A granite slab, over which a vibration table slides on 0.04 mm of oil, needs six supports; at 20 tables that makes 120 a year. Each stands on the steel deck of a welded base, and the slab's underside lies 74 mm above that deck. Two steel pedestals, welded to the same deck, support the slab's middle at the same level.

An M12 screw comes down through a 16 mm hole in the stone, on the support's axis, and reaches 17.5 mm below the slab. It is tightened only lightly. The hole's axis is 52 mm from the slab's nearest edge, and the support should stay under the stone.

Slab, plate and test item weigh 21 kN together. Assume that one support may briefly carry all of it. Mineral oil at 20 to 50 °C runs off the slab and must be able to flow round the supports to a drain.

What matters here is level: a seat that stands high or tilts would bend or rock the slab under a film of 0.04 mm. Welding pulls each support slightly out of true, so the height is finished afterwards. The boss is sawn 77 mm long from S235 round bar and welded to the deck. It is then faced to 74 mm in the same cut as the pedestals.

Bar of 80 mm diameter stays 12 mm inside the slab's edge, and oil flows round it. Less the stone's 16 mm hole, the seat has 4,800 mm² of contact. Even the full 21 kN on one boss is then only 4.4 MPa.

The M12 thread is tapped after facing. It is 26 mm deep, so the screw's 17.5 mm cannot reach the bottom and feel tight before it holds the stone. The drilling ends at 30 mm, well above the weld.

CAD program (OpenSCAD, mm):

```openscad
// Boss.

$fn = 96;

BOSS_D = 80;
BOSS_H = 74;
SEAT_TAP = 26;
M12 = [12, 1.75];  // diameter, coarse pitch

eps = 0.01;

// Diameter and depth of the drilled hole under a thread.
function tap_drill(size, depth) = [
    round((size[0] - size[1] + 0.01) * 10) / 10,
    round(depth + 2.5 * size[1])
];

// Cutter for a tapped hole that goes down from z = 0.
module tapped_hole(size, depth) {
    drill = tap_drill(size, depth);
    translate([0, 0, -depth])
        cylinder(d = size[0], h = depth + eps);
    translate([0, 0, -drill[1]])
        cylinder(d = drill[0], h = drill[1] + eps);
}

difference() {
    cylinder(d = BOSS_D, h = BOSS_H);
    translate([0, 0, BOSS_H])
        tapped_hole(M12, SEAT_TAP);
}
```
